The motor room of a turbomolecular pump opens downward, so that the rotor's balance can be trimmed between test runs. This part closes it. Heights count upward from its seat in the pump's base.

- The seat is the roof of a recess 85.5 mm across and 3.2 mm deep.
- Above the seat a rebate 70.4 mm across and 1.55 mm high steps in to the room's 65 mm bore. The rebate has no inner wall. An O-ring, 65 x 2 mm, lies in it.
- Four M3 threads, 8.5 mm deep, lie on a 76.4 mm circle.
- The shaft's end turns at 22.3 mm.
- A flat cooler may be bolted across the recess, so nothing may stand out of it.
- Inside is vacuum, outside 1 bar.
- It comes off and goes back several times.
- Build rate: 1,500 a year.

A rebate without an inner wall cannot hold its O-ring, so the cover brings that wall along. A boss 64.8 mm across and 2.5 mm high stands inside the ring. It reaches past the 1.55 mm rebate into the 65 mm bore, and so centres the cover too.

The plate meets the seat metal to metal outside the ring. The squeeze is then always (2 − 1.55) / 2 = 22.5%, however often the cover is refitted.

The plate is 3 mm thick in a 3.2 mm recess, and its four screws are countersunk, so a cooler can lie flat across it. Air pressure is a small load: even if the cover were 3 mm thick all over, the stress would be 1.24 × 0.1 × 35.2² / 3² = 17 MPa. The boss makes the middle 5.5 mm thick.

Apart from the four screw holes it is symmetrical about one axis, so it is turned from 6061 and drilled.

The model, in CadQuery:

```python
"""Cover, the way up it is fitted. The seat, the brief's zero, lies at z = COVER_Z."""

import cadquery as cq

EDGE = 0.5  # chamfer on turned edges
M3_CLEAR = 3.4
COVER_Z = 5.2
ROOM_R = 32.5
COVER_R = 42.5
COVER_T = 3
COVER_BOLT_R = 38.2
COVER_SINK = 6.72
COVER = [(COVER_R - EDGE, COVER_Z - COVER_T), (COVER_R, COVER_Z - COVER_T + EDGE), (COVER_R, COVER_Z - EDGE), (COVER_R - EDGE, COVER_Z),
         (ROOM_R - 0.1, COVER_Z), (ROOM_R - 0.1, COVER_Z + 2), (ROOM_R - 0.6, COVER_Z + 2.5)]

result = (
    cq.Workplane("XZ")
    .polyline([*COVER, (0, COVER[-1][1]), (0, COVER[0][1])])
    .close()
    .revolve(360, (0, 0, 0), (0, 1, 0))
    .faces("<Z")
    .workplane(origin=(0, 0, COVER_Z - COVER_T))
    .polarArray(COVER_BOLT_R, 0, 360, 4)
    .cskHole(M3_CLEAR, COVER_SINK, 90)
)
```
